Hull-side plate of a crawler's track frame; 48 a year. Places are (y rearward, z up), in mm.

- Chain pitch radius 18.4 round axles (29, 115) and (115, 148.6); 36.5 round (94, 48.5), (350, 48.5) and the drive shaft (427, 82). Axle hubs: 13 diameter.
- The plates stand 14 apart; the chain's joining pins reach 8.2 from the middle.
- M6 ties: (57, 88), (157, 28), (287, 28), (266, 127), (336, 117), (159, 131), (204, 131), (162, 65), (162, 97). Dowel, 5: (55, 71).
- Fixed to the hull: shaft housing, 32, at the drive shaft; tube, 18, at (228, 128); M6 screws at y 185 and 285, z 58 and 104. For tensioning, the frame slides past them, 11 forward and 2 back.
- A tensioning nut near (195, 81) needs a spanner.
- Chain pull: 330 N. Mud must get out.

The part is flat and full of holes, so it is laser-cut from 3 mm 6061 sheet.

Its outline follows the chain, 5 mm inside the pitch line. The joining pins reach past the plate's inner face, which is 7 mm from the middle, so they must pass outside the edge. Their radius is 1.6 mm, which leaves 3.4 mm. The drive sprocket stays with the hull, so with the frame 2 mm back only 5 - 2 - 1.6 = 1.4 mm is left at the plate's rear end, which still clears.

Everything that stands on the hull passes through a slot with 13 mm of travel: 32.4 mm wide for the shaft housing, 19 for the tube and 6.6 for the four mount screws. An 80 x 24 mm window lets mud out and a spanner in.

The hubs sit in 13.3 mm holes. If both runs of chain pull on one hub with 330 N each, the plate bears 660 / (13 x 3) = 17 MPa.

The model, in OpenSCAD:

```openscad
// Inner plate, in the side view: x is the brief's y (rearward), y is its z (up), and the thickness runs along z.

$fn = 96;

SIDES = [1, -1];
CLEAR_M6 = 6.6;
RIB_Y = [185, 285];
MOUNT_Z = [58, 104];
PROBE_PORT = [228, 128];
PORT_D = 18;
CHAIN_P = 9.525;
ROLLER_D = 6.35;
LINKS = 108;
PAD_H = 12;
SMALL_TEETH = 12;
LARGE_TEETH = 24;
SMALL_R = CHAIN_P / 2 / sin(180 / SMALL_TEETH);
LARGE_R = CHAIN_P / 2 / sin(180 / LARGE_TEETH);
FRONT_IDLER = [29, 115];
FRONT_ROAD = [94, LARGE_R + PAD_H];
TOP_IDLER_Y = 115;
REAR_ROAD = [350, LARGE_R + PAD_H];
DRIVE = [427, 82];
PLATE_T = 3;
PLATE_RIM = 5;
FRONT_TIE = [57, 88];
HUB_HOLE = 13.3;
TAKE_UP = [-2, 11];
MUD_WINDOW = [190, 270, 69, 93];
GROUND_GUIDE = [[-98, 98], 22, 130];
UPPER_GUIDE = [[-50, 50], 22, 70];
GUIDE_HOLE = 13;
UPPER_GUIDE_AT = 0.59;
RAMP_DOWEL = [55, 71];
PIVOT = [136, 162, 131];
PROBE_Z = 81;
FITTING_BOLTS = [-3, 42];
LUG_BOLTS = [-16, 16];

function polar(r, angle) = r * [cos(angle), sin(angle)];

// An angle brought into 0 to 360 degrees.
function turn(angle) = (angle % 360 + 360) % 360;

// Each wheel is [centre, pitch radius].
function wheels(top_z) = [
    [FRONT_IDLER, SMALL_R],
    [FRONT_ROAD, LARGE_R],
    [REAR_ROAD, LARGE_R],
    [DRIVE, LARGE_R],
    [[TOP_IDLER_Y, top_z], SMALL_R]
];

// The outward direction of the straight run from wheel a to wheel b.
function run_normal(a, b) =
    let (d = b[0] - a[0])
    turn(atan2(d[1], d[0]) - acos((a[1] - b[1]) / norm(d)));

// The point that far along the pitch line from the first pin, which lies on the front idler.
function pitch_point(loop, way, angle = 180 - 180 / SMALL_TEETH, k = 0) =
    let (
        wheel = loop[k],
        next = (k + 1) % len(loop),
        after = loop[next],
        r = wheel[1],
        leave = run_normal(wheel, after),
        arc = r * turn(leave - angle) * PI / 180,
        run = sqrt(pow(norm(after[0] - wheel[0]), 2) - pow(r - after[1], 2))
    )
    way <= arc + run
        ? let (at = angle + min(way, arc) / r * 180 / PI, on = max(0, way - arc))
            wheel[0] + polar(r, at) + polar(on, at + 90)
        : pitch_point(loop, way - arc - run, leave, next);

// The way along the pitch line at which the next pin is one pitch from this one.
function next_way(loop, pin, way, steps = 4) =
    steps == 0
        ? way
        : next_way(loop, pin, way + CHAIN_P - norm(pin - pitch_point(loop, way)), steps - 1);

function last_pin(loop, pin, way = 0, links = LINKS) =
    links == 0
        ? pin
        : let (w = next_way(loop, pin, way + CHAIN_P))
            last_pin(loop, pitch_point(loop, w), w, links - 1);

// The height of the top idler at which a new chain closes.
function taut_height(low = 140, high = 160, steps = 20) =
    let (
        middle = (low + high) / 2,
        loop = wheels(middle),
        first = pitch_point(loop, 0)
    )
    steps == 1 ? middle
    : last_pin(loop, first)[1] > first[1] ? taut_height(low, middle, steps - 1)
    : taut_height(middle, high, steps - 1);

TOP_IDLER = [TOP_IDLER_Y, taut_height()];
WHEELS = wheels(TOP_IDLER[1]);

// The two bolts of a guide under the run between two wheels.
function guide_bolts(a, b, share, span) =
    let (
        normal = run_normal(a, b),
        start = a[0] + polar(a[1] - ROLLER_D / 2, normal),
        end = b[0] + polar(b[1] - ROLLER_D / 2, normal),
        place = start + (end - start) * share
    )
    [for (s = SIDES) place + polar(s * span / 2, normal - 90) - polar(GUIDE_HOLE, normal)];

GUIDE_BOLTS = concat(
    guide_bolts(WHEELS[1], WHEELS[2], 0.5, GROUND_GUIDE[2]),
    guide_bolts(WHEELS[3], WHEELS[4], 1 - UPPER_GUIDE_AT, UPPER_GUIDE[2])
);
FITTING_TIES = [for (y = FITTING_BOLTS) [PIVOT[1] + y, PIVOT[2]]];
LUG_TIES = [for (z = LUG_BOLTS) [PIVOT[1], PROBE_Z + z]];
TIES = concat([FRONT_TIE], GUIDE_BOLTS, FITTING_TIES);
MOUNTS = [for (y = RIB_Y, z = MOUNT_Z) [y, z]];
shaft_slot = 32.4;
mount_slot = CLEAR_M6;

module oblong(x0, x1, y0, y1, r) {
    translate([x0 + r, y0 + r])
        offset(r = r)
            square([x1 - x0 - 2 * r, y1 - y0 - 2 * r]);
}

module holes(spots, d) {
    for (spot = spots)
        translate(spot)
            circle(d = d);
}

module take_up_slots(spots, width) {
    for (spot = spots)
        hull()
            for (y = TAKE_UP)
                translate(spot + [y, 0])
                    circle(d = width);
}

module rim() {
    hull()
        for (wheel = WHEELS)
            translate(wheel[0])
                circle(r = wheel[1] - PLATE_RIM, $fn = 360);
}

linear_extrude(height = PLATE_T)
    difference() {
        rim();

        // all that stands on the hull passes through slots
        take_up_slots([DRIVE], shaft_slot);
        take_up_slots(MOUNTS, mount_slot);
        take_up_slots([PROBE_PORT], PORT_D + 1);

        // lets mud out and a spanner to the tensioning nut
        oblong(MUD_WINDOW[0], MUD_WINDOW[1], MUD_WINDOW[2], MUD_WINDOW[3], 8);

        holes([FRONT_IDLER, TOP_IDLER, FRONT_ROAD, REAR_ROAD], HUB_HOLE);
        holes(concat(TIES, LUG_TIES), CLEAR_M6);
        holes([RAMP_DOWEL], 5.2);
    }
```
